In the sprung arm that carries a driven wheel of a small guided cart, two parallel steel side plates, 6 mm thick and 38 mm apart inside, must be joined between the wheel and the arm's hinge. Along the arm from the axle, the tyre reaches to 62.5 mm and a hinge block begins at 108 mm; the hinge axis lies 22.5 mm below the axle. From 70 to 108 mm the side plates are 28 mm high, half of it above the hinge axis. Side scrub on the tyre and the overhung motor twist the arm by up to 6 N m about its length. The side plates are still to be cut and can be given openings to suit, but nothing may stand out beyond their outer faces. The arm works close to a factory floor. 300 are needed a year.

A cross plate welded between the side plates will hold them parallel, and it can act as its own jig. I cut it from 5 mm S235, 38 mm long between the plates and 24 mm high, standing upright at hinge height. At 85 mm from the axle it is about 20 mm clear of both tyre and hinge block.

Each end carries a tab 14 mm wide that enters a slot in the side plate, so the parts find their places before welding. The tabs are 5 mm long in 6 mm plate. The last millimetre leaves a recess for the weld, which is then ground flush, so that nothing stands proud.

Upright is the stiff way round. If the tabs alone took the whole 6 N m, 5 × 14² / 6 = 163 mm³ would see 37 MPa. The laser gives the whole outline; tumbling takes off the burrs, and zinc plating protects it with the arm.

The model, in build123d:

```python
"""Arm tie, drawn lying flat: X is its height in the arm, Y runs across between the side plates (the cheeks), Z along the arm.
The origin is the middle of one face, at hinge height."""

from functools import cache
from build123d import *

PLATE_T = 5
FORK_GAP = 38
CHEEK_T = 6
TIE_H = 24
TAB_W = 14


def block(x, y, z, mode=Mode.ADD):
    """A box; each size is (from, to), or a width about the middle."""
    spans = [s if isinstance(s, tuple) else (-s / 2, s / 2) for s in (x, y, z)]
    with Locations(tuple((a + b) / 2 for a, b in spans)):
        Box(*(abs(b - a) for a, b in spans), mode=mode)


def tabbed(length):
    """A plate between the cheeks, with a tab for each."""
    block(length, FORK_GAP, (0, PLATE_T))
    block(TAB_W, FORK_GAP + 2 * (CHEEK_T - 1), (0, PLATE_T))


@cache
def make_arm_tie():
    with BuildPart() as part:
        tabbed(TIE_H)
    return part.part


result = make_arm_tie()
```
